The vacuum ejector of a hand-guided gripper needs a mount on the back of the gripper's mast, a painted square steel tube 45 mm wide.

The ejector is a plastic block, 80 mm wide, 115 mm high and 55 mm deep, and weighs 0.5 kg. Two M5 × 60 screws go through it from behind the gripper, side by side and 70 mm apart, at half its height. It should come off without anyone having to hold nuts.

Four air hoses of 6 mm, two on each side, leave the ejector's flanks and run forward past the mast to the cups, 68 mm from the mast's middle. They move a little with every grip and must not chafe. The only loads are the hoses' pull and the odd knock. We make 150 a year.

The ejector's screws lie wider apart than the mast, so they cannot go into the mast itself. A flat plate across its back gives them a seat. It is laser-cut from 5 mm S235, welded to the mast and painted with it.

The two holes, 70 mm apart, are tapped M5, so no nuts are needed. A 60 mm screw passes the 55 mm block and fills the plate's 5 mm. The threads lie 10 mm outside the mast's flanks and run clear.

Two 24 mm holes, 68 mm to each side, lead the hoses forward. Each takes a rubber grommet with a 19 mm bore, wide enough for two 6 mm hoses, so they rub on rubber and not on a cut edge. The holes keep 16 mm from the ejector and 15 mm from the plate's edge. The plate measures 190 × 170 mm, with corners of 45 mm radius that catch neither hoses nor sleeves.

The part in build123d (millimetres):

```python
"""Ejector plate."""

from functools import cache
from math import cos, radians, sin
from build123d import *

HOSE_HOLE = 24
EJECTOR_PLATE = (190, 170)
EJECTOR_PITCH = 60
THIN_T = 5
EJECTOR_HOSES = 68


def polar(r, angle):
    return r * cos(radians(angle)), r * sin(radians(angle))


def circle_of(d, count, start=0):
    return [polar(d / 2, start + 360 * k / count) for k in range(count)]


def holes(points, d):
    with Locations(*points):
        Hole(d / 2)


EJECTOR_SCREWS = circle_of(EJECTOR_PITCH + 10, 2)


@cache
def make_ejector_plate():
    with BuildPart() as p:
        with BuildSketch():
            RectangleRounded(*EJECTOR_PLATE, 45)
        extrude(amount=THIN_T)
        holes(EJECTOR_SCREWS, 5)
        holes(circle_of(2 * EJECTOR_HOSES, 2), HOSE_HOLE)  # hoses pass to the cups
    return p.part


result = make_ejector_plate()
```
